This part joins a rubber suction cup to a vacuum gripper and carries the air. Heights run from the cup's top face, up toward the port.

- Port: 1/4 NPT female, with sealant; enter it by 10 mm at most. Tightened with a 17 mm open wrench.
- Cup neck: 20 mm outside, bore 11 mm, from 0 to -5.7 mm, with a 35 degree funnel (to the axis) 14 mm wide at the top. Below is a 15 mm recess. The neck must seal and stay on, yet come off by hand.
- Panels stop at -9.5 mm, some domed to 40 mm radius. They must touch no metal.
- At the port end it holds a filter disc, 7.3 × 0.4 mm, under a press ring 7.63 mm outside, 6 mm inside and 1 mm high.
- Loads: 100 N pull; 62 N sideways at -9.5 mm.
- Oily hall; 10 g at most; 20,000 a year. Our lathes have no driven tools.

Nearly everything is round, so it is turned from aluminium 6061-T6 and anodised. At about 3 cm³ it weighs 8 g; brass would weigh 26 g. Only the two wrench flats, 16.9 mm apart, need milling.

A 12 mm spigot stretches the 11 mm bore by 9% to seal. Its groove is 5.5 mm long, so the 5.7 mm neck is squeezed. The 16 mm flange has a 35 degree nose to match the funnel and a square back to hold. It ends at -7.5 mm, 2 mm clear of flat panels. A 120 degree countersink gives domes room and keeps the 6 mm bore open.

The stub is 9 mm long and the collar stops it, so it can't enter further. That is short for NPT: 7.1 mm of thread, gauged at 4.9 mm, leaves 1.6 wrench turns in a basic port, and the sealant must make up the rest.

The filter seat is bored to 7.6 mm and 1.36 mm deep, 0.04 mm less than disc and ring together, so the disc is clamped when the ring is flush.

The part in CadQuery (millimetres):

```python
"""Fitting."""

import math
import cadquery as cq

NECK_D = 20.0
FITTING_HEIGHT = 15.0
COLLAR_D = NECK_D
COLLAR_HEIGHT = 6.0
COLLAR_CHAMFER = 2.0
ACROSS_FLATS = 16.9  # takes a 17 mm wrench, ISO 691
SHANK_ROUND = 0.4  # for the turning tool's nose
TIP_D = 11.8
BORE_D = 6.0
DISH_D = 12.5  # countersink in the spigot's end, so that domed work neither touches metal nor shuts the bore
DISH_ANGLE = 120.0
SPIGOT_D = 12.0
SPIGOT_LENGTH = 5.5  # 0.2 less than the cup's neck, so that collar and flange squeeze it
FLANGE_D = 16.0  # the wetted neck goes over it at about 60 N, and stays on to over 100 N when dry
FLANGE_THICK = 2.0  # its end stays 2 above flat work at full stroke
FLANGE_LAND = 0.5
FLANGE_LEAD = 35.0  # to the axis, as is the neck's funnel, so that it spreads the neck and doesn't roll it under
FLANGE_NOSE = 0.5
FLANGE_ROUND = 0.3  # spares the cup
PIPE_D = 13.716
PITCH = 25.4 / 18
TAPER = 1 / 16  # on the diameter; it makes the thread seal
GAUGE_PITCH_D = 12.487
HAND_TIGHT = 4.9
THREAD_DEPTH = 0.8 * PITCH
THREAD_ANGLE = 60.0
THREAD_FLAT = 0.06
THREAD_LENGTH = 7.1  # from the tip to the last full groove
THREAD_END_TURN = -60.0  # where the full groove ends, from the fitting's x axis
RUN_OUT_TURN = 36.0
RING_SEAT_D = 7.6  # as bored
RING_SEAT_CHAMFER = 0.1
RING_SEAT_ROUND = 0.15
RING_HEIGHT = 1.0
MESH_WIRE = 0.2
MESH_THICK = 2 * MESH_WIRE
MESH_SQUEEZE = 0.04  # between ring and shoulder
RING_SEAT_DEPTH = RING_HEIGHT + MESH_THICK - MESH_SQUEEZE
SPIGOT_END = -SPIGOT_LENGTH - FLANGE_THICK


def tan(degrees):
    return math.tan(math.radians(degrees))


def corner(x, y):
    """Selects the sketch's vertex at (x, y)."""
    return cq.selectors.NearestToPointSelector((x, y, 0))


def crest_radius(z):
    """Radius of the taper thread's crest at height z of the fitting."""
    return (GAUGE_PITCH_D + THREAD_DEPTH + TAPER * (FITTING_HEIGHT - HAND_TIGHT - z)) / 2


def fitting_section():
    """The turned half section of the fitting: x is the radius, y the height."""
    nose = (FLANGE_D / 2 - (FLANGE_THICK - FLANGE_LAND) * tan(FLANGE_LEAD), SPIGOT_END)
    land = (FLANGE_D / 2, -SPIGOT_LENGTH - FLANGE_LAND)
    barb = (FLANGE_D / 2, -SPIGOT_LENGTH)
    shank_foot = (PIPE_D / 2, COLLAR_HEIGHT)
    taper_end = FITTING_HEIGHT - (PIPE_D - 2 * crest_radius(FITTING_HEIGHT)) / TAPER
    lead = (crest_radius(FITTING_HEIGHT) - TIP_D / 2) / (1 - TAPER / 2)
    floor = FITTING_HEIGHT - RING_SEAT_DEPTH
    dish_depth = (DISH_D - BORE_D) / 2 / tan(DISH_ANGLE / 2)
    points = [(DISH_D / 2, SPIGOT_END), nose, land, barb, (SPIGOT_D / 2, -SPIGOT_LENGTH), (SPIGOT_D / 2, 0),
              (COLLAR_D / 2, 0), (COLLAR_D / 2, COLLAR_HEIGHT - COLLAR_CHAMFER), (COLLAR_D / 2 - COLLAR_CHAMFER, COLLAR_HEIGHT),
              shank_foot, (PIPE_D / 2, taper_end), (TIP_D / 2 + lead, FITTING_HEIGHT - lead), (TIP_D / 2, FITTING_HEIGHT),
              (RING_SEAT_D / 2, FITTING_HEIGHT), (RING_SEAT_D / 2, floor), (BORE_D / 2, floor),
              (BORE_D / 2, SPIGOT_END + dish_depth)]
    return (
        cq.Sketch()
        .polygon(points + points[:1])
        .vertices(corner(*nose)).fillet(FLANGE_NOSE).reset()
        .vertices(corner(*land) + corner(*barb)).fillet(FLANGE_ROUND).reset()
        .vertices(corner(*shank_foot)).fillet(SHANK_ROUND).reset()
        .vertices(corner(RING_SEAT_D / 2, floor)).fillet(RING_SEAT_ROUND).reset()
        .vertices(corner(RING_SEAT_D / 2, FITTING_HEIGHT)).chamfer(RING_SEAT_CHAMFER).reset()
    )


def thread_vee(turn, z, root):
    """The thread's groove in the plane through the axis at that turn."""
    depth = THREAD_DEPTH + THREAD_FLAT / 2
    mouth = THREAD_FLAT + 2 * depth * tan(THREAD_ANGLE / 2)
    vee = cq.Wire.makePolygon(
        [cq.Vector(root, 0, z - THREAD_FLAT / 2), cq.Vector(root + depth, 0, z - mouth / 2),
         cq.Vector(root + depth, 0, z + mouth / 2), cq.Vector(root, 0, z + THREAD_FLAT / 2)], close=True)
    return vee.rotate(cq.Vector(0, 0, 0), cq.Vector(0, 0, 1), turn)


end = FITTING_HEIGHT - THREAD_LENGTH
root = crest_radius(end) - THREAD_DEPTH
fitting = cq.Workplane("XZ").placeSketch(fitting_section()).revolve(360, (0, 0, 0), (0, 1, 0))

# Wrench flats
flats = (
    cq.Workplane("XY")
    .rarray(1, ACROSS_FLATS + COLLAR_D, 1, 2)
    .rect(COLLAR_D, COLLAR_D)
    .extrude(COLLAR_HEIGHT)
)
fitting = fitting.cut(flats)

# Taper thread, from its end to past the tip, with a pair of flanks for each turn
turns = math.ceil(THREAD_LENGTH / PITCH)
helix = cq.Wire.makeHelix(PITCH, turns * PITCH, root, center=cq.Vector(0, 0, end), dir=cq.Vector(0, 0, 1),
                          angle=-math.degrees(math.atan(TAPER / 2))).Edges()[0]
path = cq.Wire.assembleEdges(
    [helix.trim(helix.paramAt(k / turns), helix.paramAt((k + 1) / turns)) for k in range(turns)]
).rotate(cq.Vector(0, 0, 0), cq.Vector(0, 0, 1), THREAD_END_TURN)
thread = cq.Solid.sweep(thread_vee(THREAD_END_TURN, end, root), [], path, True, True)
fitting = fitting.cut(cq.Workplane(obj=thread))

# Run-out: the groove rises to the shank's surface
run_out = cq.Solid.makeLoft(
    [thread_vee(THREAD_END_TURN - RUN_OUT_TURN * f, end - PITCH * RUN_OUT_TURN / 360 * f, root + (PIPE_D / 2 - root) * f)
     for f in (0, 0.25, 0.5, 0.75, 1)])
result = fitting.cut(cq.Workplane(obj=run_out))
```
